- The outlet valve of a vacuum pump lies in a well in an upright flange. This part keeps oil standing over the outlet holes while the gas escapes above.
- Datum: the middle one of three M5 threads in the flange, at x −19, 0 and 19; y up, mm.
- Well: x ±29, y 7 to 78, 14 deep. The valve stands up to 7.5 off its floor.
- Outlet holes: three of 12 mm, centred at y 61.
- The tank bolts over the flange; its opening leaves x ±34, y −9 to 77 free.
- Gas at 40 m³/h with hot oil, about 80 °C. The way out should be no tighter than the three holes.
- 1,500 a year.

The holes reach up to y 67, so the dam's edge stands at 68 and the oil covers them. A flat plate does this: steel DC01, 2.5 mm thick, laser cut, tumbled and blackened. It needs no tool and no bend.

It is 64 wide, which laps the well by 3 mm on each side and still leaves 2 mm to the tank's opening. Its foot runs down to y −6, below the screw row. Above the edge 9 mm stays open across the well: 9 × 58 = 520 mm², against 340 mm² for the three holes.

Three 5.5 mm holes take the M5 screws. The plate lies on the flange, so the valve keeps over 6 mm of room beneath it.

CAD program (CadQuery, mm):

```python
"""Baffle. Here x runs up and y across; the origin is at the middle screw, on the flange's face, and z points away from the flange."""

import cadquery as cq

BLEND = 3
REED_ROW = (-19, 0, 19)
BAFFLE_T = 2.5
BAFFLE_W = 64
BAFFLE_SPAN = (-6, 68)
REED_HOLE_D = 5.5

result = (
    cq.Workplane("XY")
    .moveTo(sum(BAFFLE_SPAN) / 2, 0)
    .rect(BAFFLE_SPAN[1] - BAFFLE_SPAN[0], BAFFLE_W)
    .extrude(BAFFLE_T)
    .edges("|Z")
    .fillet(BLEND)
    .faces(">Z")
    .workplane(origin=(0, 0, BAFFLE_T))
    .pushPoints([(0, y) for y in REED_ROW])
    .hole(REED_HOLE_D)
)
```
